- Rides in the slotted handle of a pocket wrench on the rear end of the jaw's rod. It stops the rod turning, keeps it captive, points to a millimetre scale and breaks car side windows.
- Datum: the outer face of the handle's butt, on the rod's axis; jaws shut.
- Slot: 6.2 mm wide at mid-depth, in a 6 mm thick frame, from 3.0 to 44.2 mm. The far end is the opening stop; at least 36 mm of travel is needed.
- Scale zero: 3.3 mm.
- Rod: its end lies at 4.5 mm. The last 3.3 mm is a hardened, knurled spigot of 3.1 mm, then comes a 4 mm thread.
- Butt: a 3.9 mm hole on the axis. The breaker must stand out at least 1 mm through it and be clear of the outer 2.3 mm once the jaws open 4 mm.
- Side load: 62 N against one rail.
- 50,000 a year; sweat and rain.

One piece does all four jobs: a 6.0 mm square with a point on its end. The square has 0.1 mm of play on each side of the slot. At 4.5 mm long, starting on the scale's zero, it leaves 36.4 mm of travel.

The point is 3.6 mm in diameter, to pass the 3.9 mm hole, and 4.6 mm long, so it stands out 1.3 mm. Opening 4 mm draws its tip to 2.7 mm, clear of the outer 2.3 mm. It ends in a 90 degree cone with a 0.3 mm tip.

The seat is 3.0 mm in diameter and 3.3 mm deep, with a 3.4 mm mouth to lead the spigot in. The rod's end meets its floor, which sets the scale.

The steel is C45, cold formed, with chamfered ends because sharp corners fill badly. The cone is turned, since forming cannot fill so fine a tip. Only the cone is hardened: the seat must stay soft for the knurl to cut into it. Nickel resists sweat.

The part in CadQuery (millimetres):

```python
"""Guide block. The origin is the middle of the square, 5.55 mm inside the butt's outer face when the jaws are shut.
Z runs along the rod towards the jaws, so the point faces -Z."""

from math import radians, tan
import cadquery as cq

SLOT_W = 6.2
BLOCK_AF, BLOCK_L, BLOCK_R, BLOCK_CHAMFER = SLOT_W - 0.2, 4.5, 0.4, 30
BLOCK_FACE = BLOCK_AF - 0.2  # the round end face inside the chamfer
POINT_D, POINT_L, TIP_D = 3.6, 4.6, 0.3
CONE_L = (POINT_D - TIP_D) / 2  # 90 degree point
SEAT_D, SEAT_DEPTH, SEAT_MOUTH = 3, 3.3, 3.4  # the rod is pressed to its floor, which sets the rule's zero

end_cones = (
    cq.Workplane("XZ")
    .polyline([
        (0, -BLOCK_L / 2),
        (BLOCK_FACE / 2, -BLOCK_L / 2),
        (BLOCK_FACE / 2 + BLOCK_L / 2 / tan(radians(BLOCK_CHAMFER)), 0),
        (BLOCK_FACE / 2, BLOCK_L / 2),
        (0, BLOCK_L / 2),
    ])
    .close()
    .revolve(360, (0, 0), (0, 1))
)

point = (
    cq.Workplane("XY", origin=(0, 0, -BLOCK_L / 2))
    .circle(POINT_D / 2)
    .extrude(-POINT_L)
    .faces("<Z")
    .edges()
    .chamfer(CONE_L)
)

block = (
    cq.Workplane("XY")
    .box(BLOCK_AF, BLOCK_AF, BLOCK_L)
    .edges("|Z")
    .fillet(BLOCK_R)
    .intersect(end_cones)
    .union(point)
    .faces(">Z")
    .workplane(origin=(0, 0, 0))
    .cskHole(SEAT_D, SEAT_MOUTH, 90, depth=SEAT_DEPTH)
)

result = block
```
